Four pillars carry the upper body of a hospital robot above its sensor deck. Design one that serves in all four places.

The deck is 4 mm thick and the floor plate of the upper body 6 mm. Their facing surfaces are 110 mm apart, and both have 9 mm holes on each pillar's axis. The front pair stands 100 mm ahead of the robot's axis and 85 mm to each side; the rear pair 115 mm behind and 140 mm to each side. Below the deck another pillar continues on the same axis, and has to be joined to yours through the hole.

Each pillar carries about 110 N of weight. When somebody pushes the handle with 200 N, 774 mm above the deck, that adds 360 N up or down and 50 N sideways. Quantity: 800 a year.

The loads are small, so the joints decide the shape. I saw 17 mm hexagon bar in 6061-T6 to 110 mm and tap both ends M8. The bar needs no further machining, and the flats take a spanner while the pillar is screwed onto a stud through the deck.

The threads are 20 mm deep. That takes 16 mm of stud below, and a 20 mm screw through the 6 mm floor plate above. Around the M8 thread 4.5 mm of metal remains at the flats, and the end face bears on the plate all round its 9 mm hole.

With both ends clamped, 50 N sideways bends the pillar by 50 × 55 = 2750 N·mm. The tapped section has a modulus of about 490 mm³, so that is 6 MPa, and the 470 N along it adds 2 MPa. Both ends are alike, so it can't be fitted upside down.

The part in build123d (millimetres):

```python
"""Upper pillar."""

from functools import cache
from build123d import *

SLOT_Z = 246
PILLAR_AF = 17
FLOOR_Z = 362
PLATE_T = 6
UNDER_FLOOR = FLOOR_Z - PLATE_T
PITCH = {3: 0.5, 4: 0.7, 5: 0.8, 6: 1, 8: 1.25}


def tapped(size, depth):
    Hole(size / 2, depth)
    Hole(round((size - PITCH[size]) * 20) / 40, depth + 3 * PITCH[size])


@cache
def make_pillar(flats, length, thread):  # hexagon bar, tapped at both ends
    with BuildPart() as pillar:
        with BuildSketch():
            RegularPolygon(flats / 2, 6, major_radius=False)
        extrude(amount=length)
        with Locations((0, 0, 0), (0, 0, length)):
            tapped(thread, 2.5 * thread)
    return pillar.part


result = make_pillar(PILLAR_AF, UNDER_FLOOR - SLOT_Z, 8)
```
